The underside of a sterilisable drum unit needs closing, and this same part must hold the unit on the adapter below it. It is taken off by hand many times.

Heights are from the adapter's top face, radii from the central axis:
- Seven drive dogs, 8.3 mm across, evenly spaced from 0° on 17.5 mm radius, reach down through the part and slide up and down.
- Two 4 mm pegs, 4 mm high, on 25 mm radius at 77.1° and 282.9°.
- Four screw heads, 4.2 mm across and 1.8 mm high, on 20.5 mm radius at 25.7°, 128.6°, 231.4° and 334.3°.
- At the same four places the drum unit's lower plate, its face at 14.5 mm, has M2.5 threads.
- Two opposite latches, 12 mm wide, at 90° and 270°, hook in at 15.9 mm height to a radius of 31.2 mm.
- The hood above is 62 mm outside and 59 mm inside, and starts at 15.8 mm.

The dogs' springs push the unit off with up to 13 N. It is washed and steamed at 134 °C. Quantity: 40 a year.

Catches, tall screw posts and seven openings in one cup would need a costly mould for 40 pieces a year, so it is printed in PA12.

The cup is 62 mm across, flush with the hood, with a 2 mm floor and 1.5 mm wall. A lip of 58.4 mm enters the hood's 59 mm bore and centres it; its root slopes into the wall.

Openings of 8.9 mm give the dogs 0.3 mm all round, and the peg holes are 4.3 mm. Four posts of 7.5 mm rise to the drum plate. The M2.5 screws go up inside them through 5 mm wells and clamp the top 3 mm. The adapter's screw heads stand in the mouths of those same wells.

The two catches are 12 mm wide, stand out 0.9 mm and have a 30° ramp for the latches to ride over. Their flat tops lie at 15.5 mm, so printed lengths may vary by 0.4 mm. The 13 N spreads over about 17 mm², under 1 MPa.

The part in build123d (millimetres):

```python
"""Cassette floor. A cup with two catches; the heads of the adapter's screws stand in the wells of its own.

The adapter's top face, from which the brief counts heights, lies at z = 18.5 (CASSETTE_Z).
"""

import math
from build123d import *

AXES = 7
MOTOR_RING = 17.5
PLATE_T = 3
SPACER_LENGTH = 5.5
POST_RING = 20.5
COVER_D, COVER_WALL, PANEL_T, PRINT_PLAY, BOSS_D, HEAD_ROOM = 62, 1.5, 3, 0.3, 7.5, 5
FACE_Z = PLATE_T + SPACER_LENGTH + PANEL_T  # the face that the sterile adapter sits on
DOG_D = 8.3
FRAME_T = 5
LID_T = 2
DISC_WAY = DOG_D + 2 * PRINT_PLAY
LID_Z = FACE_Z + FRAME_T
CASSETTE_Z = LID_Z + LID_T
PEG_D = 4
PEG_RING = 25
LATCH_W = 12
LATCH_T = 2
LATCH_RAMP = 30
CATCH_H = 0.9
LATCH_REACH = 15.5
FLOOR_T, FLOOR_LIP, FLOOR_TOP, SCREW_SEAT = 2, 2, CASSETTE_Z + LATCH_REACH, 3
LOWER_PLATE_Z = 33
MOTOR_ANGLES = [360 * k / AXES for k in range(AXES)]
VALLEYS = [angle + 180 / AXES for angle in MOTOR_ANGLES]
SCREW_ANGLES = [VALLEYS[k] for k in (0, 2, 4, 6)]
DOWEL_ANGLES = [VALLEYS[k] for k in (1, 5)]  # of the pegs; not opposite, so that they fit one way only
CLEARANCE = {1.6: 1.8, 2: 2.2, 2.5: 2.7, 3: 3.4, 4: 4.5}  # ISO 273


def polar(radius, angle):
    return radius * math.cos(math.radians(angle)), radius * math.sin(math.radians(angle))


def outline(plane, points):
    with BuildSketch(plane) as sketch:
        with BuildLine():
            Polyline(*points, close=True)
        make_face()
    return sketch.sketch


def bolt_circle(z, diameter, radius=0, angles=(0,)):
    """Circles across the part, at that height."""
    with BuildSketch(Plane.XY.offset(z)) as sketch:
        with Locations(*[polar(radius, angle) for angle in angles]):
            Circle(diameter / 2)
    return sketch.sketch


def latch_side(points, face, way):
    """A latch's or a catch's outline on both sides, as distance from the axis and from a face of the adapter."""
    with BuildSketch(Plane.YZ) as sketch:
        with BuildLine():
            Polyline(*[(y, face + way * z) for y, z in points], close=True)
        make_face()
        mirror(about=Plane.YZ)
    return sketch.sketch


def catches(face, way):
    rim, crest = COVER_D / 2, LATCH_REACH - LATCH_T
    foot = crest - (CATCH_H + 1) / math.tan(math.radians(LATCH_RAMP))
    return latch_side([(rim - 1, LATCH_REACH), (rim + CATCH_H, LATCH_REACH), (rim + CATCH_H, crest), (rim - 1, foot)], face, way)


rim, top, wall, lip = COVER_D / 2, CASSETTE_Z + FLOOR_T, COVER_D / 2 - COVER_WALL, COVER_D / 2 - COVER_WALL - PRINT_PLAY
with BuildPart() as part:
    revolve(outline(Plane.XZ, [
        (0, CASSETTE_Z), (rim, CASSETTE_Z), (rim, FLOOR_TOP), (lip, FLOOR_TOP), (lip, FLOOR_TOP + FLOOR_LIP), (lip - COVER_WALL, FLOOR_TOP + FLOOR_LIP),
        (lip - COVER_WALL, FLOOR_TOP - COVER_WALL / 2), (wall, FLOOR_TOP - 2 * COVER_WALL), (wall, top), (0, top)]), Axis.Z)
    extrude(catches(CASSETTE_Z, 1), LATCH_W / 2, both=True)
    extrude(bolt_circle(top, BOSS_D, POST_RING, SCREW_ANGLES), LOWER_PLATE_Z - top)
    extrude(bolt_circle(CASSETTE_Z, CLEARANCE[2.5] + 0.2, POST_RING, SCREW_ANGLES), LOWER_PLATE_Z, mode=Mode.SUBTRACT)
    extrude(bolt_circle(CASSETTE_Z, HEAD_ROOM, POST_RING, SCREW_ANGLES), LOWER_PLATE_Z - SCREW_SEAT - CASSETTE_Z, mode=Mode.SUBTRACT)
    for holes in (bolt_circle(CASSETTE_Z, DISC_WAY, MOTOR_RING, MOTOR_ANGLES), bolt_circle(CASSETTE_Z, PEG_D + PRINT_PLAY, PEG_RING, DOWEL_ANGLES)):
        extrude(holes, FLOOR_T, mode=Mode.SUBTRACT)

result = part.part
```
